A hydraulic cylinder that helps to carry a robot's arm is closed at its rod end by a loose rod guide. This part holds the guide in against the oil, and also holds a manifold block on the tube. Lengths run from the manifold's outer face toward the rod.

- Tube: outside thread M84 × 2, full from 1 to 30 mm.
- Manifold: flat face round an 86 mm bore, which widens to 90 mm inside the block. Oil stands between a seal in each width, and so pushes the block toward the rod too.
- Rod guide: collar 80 mm across, outer face at 37 mm; then a nose of 60 mm up to 58 mm.
- A bellows' cuff takes the nose from 49 mm on.
- Oil at up to 260 bar acts on the ring between the 70 mm bore and the 36 mm rod, and swings with each lift.
- It is tightened and released with a hand tool from the rod's end.
- Splash water, 0 to 55 °C.
- One per cylinder, 400 cylinders a year.

The oil pushes the guide outward with 26 × π/4 × (70² − 36²) = 74 kN, and the block with 26 × π/4 × (90² − 86²) = 14 kN. About 29 mm of M84 thread takes these 88 kN at some 23 MPa of shear, so ductile iron is strong enough. It is turned from continuously cast bar, with seat and thread in one chucking, so that the shoulder stands square to the thread.

The nut tightens on the manifold, not on the guide. Its shoulder lies at 37.4 mm, 0.4 mm clear of the collar, and the oil closes that gap. The block is thus seated at assembly whatever the collar's tolerance. A pin spanner at 150 N m preloads it with only some 12 kN, though, and the oil's 74 kN on the shoulder takes this clamping away. Under pressure the oil itself holds the block against the nut, with up to 14 kN. A few drops of low-strength anaerobic compound keep the thread from working loose as the load swings.

The shoulder is 10.6 mm thick and shears at about 26 MPa. An outside of 106 mm leaves 11 mm of wall round the thread and a broad seat on the block. The nut ends at 48 mm, 1 mm before the cuff, with a 61 mm hole for the nose. Two 6 mm holes in the end take a pin spanner.

The model, in CadQuery:

```python
"""Gland nut. z runs toward the rod, and the manifold's outer face lies at z = 544."""

import cadquery as cq

CYLINDER_Z = (108, 576)
GLAND_THREAD = 84
MANIFOLD_Z = (488, 544)
GUIDE_Z = (560, 602)
GUIDE_NOSE = 60


def pair(pitch):
    return [(0, pitch / 2), (0, -pitch / 2)]


COLLAR_END, GLAND_END = CYLINDER_Z[1] + 5, GUIDE_Z[1] - 10
GLAND_SEAT = COLLAR_END + 0.4
GLAND_OUTSIDE = [(52, MANIFOLD_Z[1]), (53, MANIFOLD_Z[1] + 1), (53, GLAND_END - 1), (52, GLAND_END)]
GLAND_INSIDE = [(GUIDE_NOSE / 2 + 0.5, GLAND_END), (GUIDE_NOSE / 2 + 0.5, GLAND_SEAT), (GLAND_THREAD / 2, GLAND_SEAT), (GLAND_THREAD / 2, MANIFOLD_Z[1])]

gland = (
    cq.Workplane("XZ")
    .polyline(GLAND_OUTSIDE + GLAND_INSIDE)
    .close()
    .revolve(360, (0, 0), (0, 1))
    .copyWorkplane(cq.Workplane("XY", origin=(0, 0, GLAND_END)))
    .pushPoints(pair(95))
    .hole(6, 5)  # for a pin spanner
)

result = gland
```
